Fitters will open this lid daily to fill a sweeper's water tank. Take x forward from the tail, y from the middle, z up from the flat land it closes on. The roof rises ahead of x 486; the lid must not reach behind x 0. Under it stands the filler's bung, 68 mm across at x 265, y −62, its top at z 24. A hollow rubber seal, 14 wide and 35 high when free, runs round x 95 to 400 and y ±170 and should be squeezed to about 29. Two hinges with their leaves at z 32 rivet on at x 448, y ±102 and ±158, with 4 mm rivets; they open 100°. A quarter-turn lock, 20 mm with flats 18 apart, sits at x 137, y 0. Sun and rain, 300 a year.

The hinges put the outside at z 32. With a 3.3 mm wall that leaves 28.7 mm inside, which squeezes the seal as asked and clears the bung by 4.7 mm.

I vacuum form it in ASA: it stands sunlight, and a single low-cost tool suits 300 a year. It is a shallow tray with 4° of draft and a 7 mm radius round the top, so the sheet doesn't thin to a sharp corner.

The plan runs from about x 15 to 466, short of the rising roof. It is 480 mm wide at the hinges, enough for both leaves, and widens to 670 toward the tail. The skirt is trimmed level, 3 mm above the land: the seal meets the land, not the rim, and water can run out below it. The lock's hole is a double D, so the barrel can't turn in it.

CAD program (CadQuery, mm):

```python
"""Top cover."""

import math
import cadquery as cq

RIGHT, LEFT = SIDES = (-1, 1)
SHELL_WALL = 5
DOOR_WALL = 3.3
REBATE = 32
GASKET = 3
DRAFT, EDGE_R = 4, 7
LOCK_FLATS = 18
COVER_X = 466
COVER_PLAN = [(14, 0, 900), (36, 335, 40), (190, 335, 60), (270, 240, 60), (COVER_X, 240, 30)]
COVER_HINGE_Y, COVER_LOCK_X = 130, 137
STEM_HOLE = 20.5
HINGE_RIVET_X = 18
HINGE_SCREW_PITCH = 56


def outline(points, inset=0):
    """A polygon through (x, y, corner radius), drawn in by inset."""
    face = cq.Face.makeFromWires(cq.Wire.makePolygon([cq.Vector(x, y, 0) for x, y, _ in points], close=True))
    for x, y, radius in points:
        corner = min(face.Vertices(), key=lambda v: (v.Center() - cq.Vector(x, y, 0)).Length)
        face = face.fillet2D(radius, [corner])
    return cq.Workplane("XY").newObject([face.outerWire()]).toPending().offset2D(-inset)


def both_halves(points):
    """Half an outline, completed by its mirror image."""
    return points + [(x, -y, radius) for x, y, radius in points[::-1] if y]


def cover_body(inset):
    return (
        outline(both_halves(COVER_PLAN[::-1]), inset - 1)
        .extrude(REBATE + 8 - GASKET - inset, taper=DRAFT)
        .translate((0, 0, GASKET - 8))
        .faces(">Z")
        .edges()
        .fillet(EDGE_R - inset)
    )


def lock_hole():
    """The double-D cut-out of a quarter-turn lock."""
    r = STEM_HOLE / 2
    x = (LOCK_FLATS + 0.5) / 2
    y = math.sqrt(r**2 - x**2)
    return (
        cq.Workplane("XY", origin=(COVER_LOCK_X, 0, REBATE))
        .moveTo(x, -y)
        .lineTo(x, y)
        .threePointArc((0, r), (-x, y))
        .lineTo(-x, -y)
        .threePointArc((0, -r), (x, -y))
        .close()
        .extrude(6, both=True)
        .edges("|Z")
        .fillet(4)
    )


HINGE_RIVETS = [
    (COVER_X - HINGE_RIVET_X, s * COVER_HINGE_Y + t * HINGE_SCREW_PITCH / 2) for s in SIDES for t in SIDES
]

rivet_holes = (
    cq.Workplane("XY", origin=(0, 0, REBATE + 2))
    .pushPoints(HINGE_RIVETS)
    .circle(4.2 / 2)
    .extrude(-(SHELL_WALL + 6))
)
below_gasket = cq.Workplane("XY", origin=(0, 0, GASKET)).rect(2000, 2000).extrude(-20)

cover = (
    cover_body(0)
    .cut(cover_body(DOOR_WALL))
    .cut(below_gasket)
    .cut(rivet_holes)
    .cut(lock_hole())
)

result = cover
```
